- Cross member inside a drone's body. It ties two keel plates to the skin and carries the drives of two small control surfaces.
- Datum: body axis; x across, y to the rear.
- Keel plates: 1.5 thick, inner faces x ±24, each slotted from its front edge back to y -12. This part enters from the front.
- Skin: inside face at y -45.2 in front and x ±78.2 at the flanks. At the flanks its seam has a lip that stands 1 further in, near y 14.
- Control drives: feet up to y 22, two screws each at x ±53 and ±66, y 14. Each surface lifts up to 2.7 N; servo peak 0.22 N m.
- An airspeed sensor, 18 x 10, is bonded at x -49, y -37.5.
- Cables and cooling air must pass through.
- 60 needed a year.

The part is flat and lightly loaded, and its edges are glued. I rout it from 1.5 phenolic laminate, which leaves clean edges for the bond.

It laps with the keel plates. Its own slots run from y -12 out through the rear edge, so the two sets interlock as it slides in. They are 1.7 wide, which leaves 0.1 for glue on each side. The cutter's round ends lie beyond the working length, so the square plates can seat.

The front edge stops 0.1 from the skin for bonding. The flanks stop at x ±75.9 and clear the seam's lip by 1.3.

The rear edge is at y 23, just behind the control drives' feet. One middle and two side windows pass cables and air, and leave a front band for the sensor.

The part in FreeCAD (millimetres):

```python
"""Wing bulkhead."""

import FreeCAD as App
import Part
from FreeCAD import Vector

JOINT_Z = 323
NOSE_Z = 703
DEPTH = 46  # half depth
SKIN = 0.8
FLAT, FULL_X, FULL_Y = 0.5, 0.8, 0.74  # share of the width that is flat, and how full the corners are
FOREBODY = [[(JOINT_Z, 74, DEPTH), (407, 77.5, DEPTH), (491, 79, DEPTH), (575, 79, DEPTH), (659, 79, DEPTH)],
            [(659, 79, DEPTH), (669, 78.2, DEPTH), (678, 75, 45.5), (686, 69.5, 44.3), (692.5, 63.5, 42), (698, 56, 38)],
            [(698, 56, 38), (701.3, 37, 27), (NOSE_Z, 18, 16)]]
SPLIT_Y = 14
BOARD_T = 1.5
SLOT_PLAY = 0.2
KEEL_X = 24
WING_BULKHEAD_Z = 598
LAP_Y = -12
BOND = 0.1
CANARD_FEET = (53, 66)
SIDES = (1, -1)


def body_section(a, b):
    """Flat at front and back, with full round flanks."""
    flat = FLAT * a
    full = flat + FULL_X * (a - flat)

    def flank(s):
        # runs from -y to +y on the right, and back on the left
        poles = [Vector(s * x, s * y, 0) for x, y in
                 ((flat, -b), (full, -b), (a, -FULL_Y * b), (a, FULL_Y * b), (full, b), (flat, b))]
        curve = Part.BSplineCurve()
        curve.buildFromPolesMultsKnots(poles, [4, 2, 4], [0.0, 1.0, 2.0], False, 3)
        return curve.toShape()

    edges = [
        Part.LineSegment(Vector(-flat, -b, 0), Vector(flat, -b, 0)).toShape(),
        flank(1),
        Part.LineSegment(Vector(flat, b, 0), Vector(-flat, b, 0)).toShape(),
        flank(-1),
    ]
    return Part.Face(Part.Wire(edges))


def half_width(z):
    rows = FOREBODY[0]
    return next(p[1] + (q[1] - p[1]) * (z - p[0]) / (q[0] - p[0]) for p, q in zip(rows, rows[1:]) if p[0] <= z <= q[0])


def cut_outs(*windows, radius=4):
    """Lightening windows (x0, x1, y0, y1)."""
    shapes = []
    for box in notches(*windows):
        upright = [e for e in box.Edges if e.BoundBox.ZLength > BOARD_T / 2]
        shapes.append(box.makeFillet(radius, upright))
    return shapes


def notches(*slots):
    return [Part.makeBox(abs(x1 - x0), abs(y1 - y0), BOARD_T, Vector(min(x0, x1), min(y0, y1), 0))
            for x0, x1, y0, y1 in slots]


def hole_pattern(points, d):
    return [Part.makeCylinder(d / 2, BOARD_T, Vector(x, y, 0)) for x, y in points]


def routed_slots(*slots):
    """Upright slots (x0, x1, y0, y1) whose ends the cutter rounds beyond their length."""
    shapes = []
    for x0, x1, y0, y1 in slots:
        x0, x1 = sorted((x0, x1))
        x, r = (x0 + x1) / 2, (x1 - x0) / 2
        outline = [
            Part.Arc(Vector(x0, y0, 0), Vector(x, y0 - r, 0), Vector(x1, y0, 0)),
            Part.LineSegment(Vector(x1, y0, 0), Vector(x1, y1, 0)),
            Part.Arc(Vector(x1, y1, 0), Vector(x, y1 + r, 0), Vector(x0, y1, 0)),
            Part.LineSegment(Vector(x0, y1, 0), Vector(x0, y0, 0)),
        ]
        wire = Part.Wire([c.toShape() for c in outline])
        shapes.append(Part.Face(wire).extrude(Vector(0, 0, BOARD_T)))
    return shapes


def keel_slots(y0, y1):
    return [(s * (KEEL_X - SLOT_PLAY / 2), s * (KEEL_X + BOARD_T + SLOT_PLAY / 2), y0, y1) for s in SIDES]


section = body_section(half_width(WING_BULKHEAD_Z) - SKIN - 2.3, DEPTH - SKIN - BOND)
bulkhead = section.extrude(Vector(0, 0, BOARD_T))
bulkhead = bulkhead.cut(notches((-90, 90, SPLIT_Y + 9, 60)))
bulkhead = bulkhead.cut(routed_slots(*keel_slots(LAP_Y, 60)))
bulkhead = bulkhead.cut(cut_outs((-18, 18, -36, 14), *[(s * 30, s * 68, -31, 8) for s in SIDES]))
bulkhead = bulkhead.cut(hole_pattern([(s * x, SPLIT_Y) for s in SIDES for x in CANARD_FEET], 2.4))

result = bulkhead
Part.show(result)
```
